Painted back cover for a lobby robot's conical body, radius 200 at 35 mm above the floor and narrowing by 5.3°. Its top tucks under a sloping deck edge that is 813 high at the back. The white side covers overlap it; from height 60 to 780, their rear edges stand 58° to 64° from straight back. Each is locked to it by an M4 screw at 62.5°, height 450.

Through this cover a dealer changes the battery: a pack 100 wide, between heights 109.5 and 209.5, and a retainer 148 wide. A separate door, 212 × 156, closes over the outside, centred at height 168, with M4 screws at ±30° and heights 123 and 213.

It also carries a 22 mm stop button at height 680, an 18 mm sonar at 275, and at 330 a 20 mm switch and an 8 mm charge socket, 12° to either side, the switch on the robot's left. Four steel brackets bonded inside the cover hold it to the chassis and the neck plate, and blocks with M4 inserts, bonded behind its M4 holes, take the screws. The whole robot gives off about 40 W.

The robot drives over 1:12 ramps. Hard moulds over half a metre are out of reach; 300 a year.

This cover is over 770 mm tall, so it is formed from ABS sheet, 3 mm thick, then routed and drilled. Its outer face spans 65° to 66° to each side, which puts its edges about 2° to 7.5° under the white covers from height 60 to 780.

The hatch is 156 × 122, centred at 168. That gives the pack 2.5 mm below and lets the 148 mm retainer through with 4 mm at each end. The door overlaps the hatch by 28 mm at the sides and 17 above and below, enough to hide the cut edge.

Four slots of 90 × 6.4 near height 600 let warm air out: about 2,270 mm² in all, and too narrow for a finger.

The device holes are 0.2 to 0.5 mm over size and drilled square to the skin, so their nuts pull up evenly. The M4 screws get 4.5 mm holes. The top edge stays 1.5 mm short of the deck for heat and tolerances. The foot is arched up by 5 mm in the middle, for more room over a ramp. At 35 mm it would clear one without that: 1:12 rises only 6 mm over the 72 mm, at most, from the rear castors' wheels to the foot.

The model, in CadQuery:

```python
"""Rear panel. z is the height above the floor. The robot's front faces -y; this panel is drawn facing -y too, turned half round from its place at the back."""

import math
import cadquery as cq

FOOT_R, FOOT_Z, CONE = 200, 35, 5.3
RIM_Z, RIM_SLOPE = 793, 9
SKIN = 3
REAR_HALF = 68  # degrees that the rear panel spans to each side
DOOR_Z = 168
HATCH = (156, 122)
DOOR_SCREWS = [(180 + a, DOOR_Z + z) for a in (-30, 30) for z in (-45, 45)]
STOP_AT, SWITCH_AT, JACK_AT, REAR_SONAR_AT, REAR_SONAR_D = (180, 680), (168, 330), (192, 330), (180, 275), 18
LOCK_ANGLE = 117.5
LOCK_Z = 450
VENT_Z, VENT = [580 + 12 * k for k in range(4)], (90, 6.4)
COVER_FLOAT = 1.5


def sin(degrees):
    return math.sin(math.radians(degrees))


def cos(degrees):
    return math.cos(math.radians(degrees))


def tan(degrees):
    return math.tan(math.radians(degrees))


def about(angle, radius):
    """A point in plan, so many degrees to the left of straight ahead."""
    return radius * sin(angle), -radius * cos(angle)


def cone_r(z):
    return FOOT_R - (z - FOOT_Z) * tan(CONE)


def rim_z(angle, out):
    """Height at which the rim's plane meets the cone, grown by out."""
    dip = cos(angle) * tan(RIM_SLOPE)
    return RIM_Z - (cone_r(RIM_Z) + out) * dip / (1 - dip * tan(CONE))


def on_skin(angle, z):
    """The plane that touches the cone there, its normal outward."""
    return cq.Plane(
        origin=(*about(angle, cone_r(z)), z),
        xDir=(cos(angle), sin(angle), 0),
        normal=(*about(angle, cos(CONE)), sin(CONE)),
    )


def cone(out):
    """The body, solid and grown by out; its seam lies at the back."""
    low, middle, high = FOOT_Z - 25, RIM_Z / 2, RIM_Z + 45
    return (
        cq.Workplane(cq.Plane(origin=(0, 0, low), xDir=(0, 1, 0), normal=(0, 0, 1)))
        .circle(cone_r(low) + out)
        .workplane(offset=middle - low)
        .circle(cone_r(middle) + out)
        .workplane(offset=high - middle)
        .circle(cone_r(high) + out)
        .loft()
    )


def seen(points, out=0.0, middle=0):
    """Points (angle, z) of the cone as the trimming router sees them from the angle middle."""
    return [((cone_r(z) + out) * sin(angle - middle), z) for angle, z in points]


def rim_points(first, last, out, rise):
    return [(a, rim_z(a, out) + rise) for a in (first + (last - first) * k / 10 for k in range(11))]


def rear_blank(depth):
    """The panel's outline with its openings, extruded towards the front."""
    top = seen(rim_points(180 - REAR_HALF, 180 + REAR_HALF, -SKIN, -COVER_FLOAT), -SKIN, 180)
    foot = (cone_r(FOOT_Z) - SKIN) * sin(REAR_HALF)
    blank = (
        cq.Workplane("XZ")
        .spline(top)
        .lineTo(foot, FOOT_Z)
        .threePointArc((0, FOOT_Z + 5), (-foot, FOOT_Z))  # more room over a ramp
        .close()
        .extrude(depth)
    )
    hatch = cq.Workplane("XZ").center(0, DOOR_Z).rect(*HATCH).extrude(depth).edges("|Y").fillet(8)
    vents = cq.Workplane("XZ").pushPoints([(0, z) for z in VENT_Z]).slot2D(*VENT).extrude(depth)
    return blank.cut(hatch).cut(vents)


DOOR_HOLES = [(a - 180, z, 4.5) for a, z in DOOR_SCREWS]
REAR_DEVICES = ((STOP_AT, 22.5), (SWITCH_AT, 20.5), (JACK_AT, 8.2), (REAR_SONAR_AT, REAR_SONAR_D + 0.5))  # the first: 22 mm panel device
REAR_HOLES = [(a - 180, z, d) for (a, z), d in REAR_DEVICES] + DOOR_HOLES + [(s * (180 - LOCK_ANGLE), LOCK_Z, 4.5) for s in (-1, 1)]

piece = rear_blank(FOOT_R + 20).intersect(cone(0)).cut(cone(-SKIN))
for angle, z, diameter in REAR_HOLES:
    piece = piece.cut(cq.Workplane(on_skin(angle, z)).circle(diameter / 2).extrude(2 * SKIN, both=True))

result = piece
```
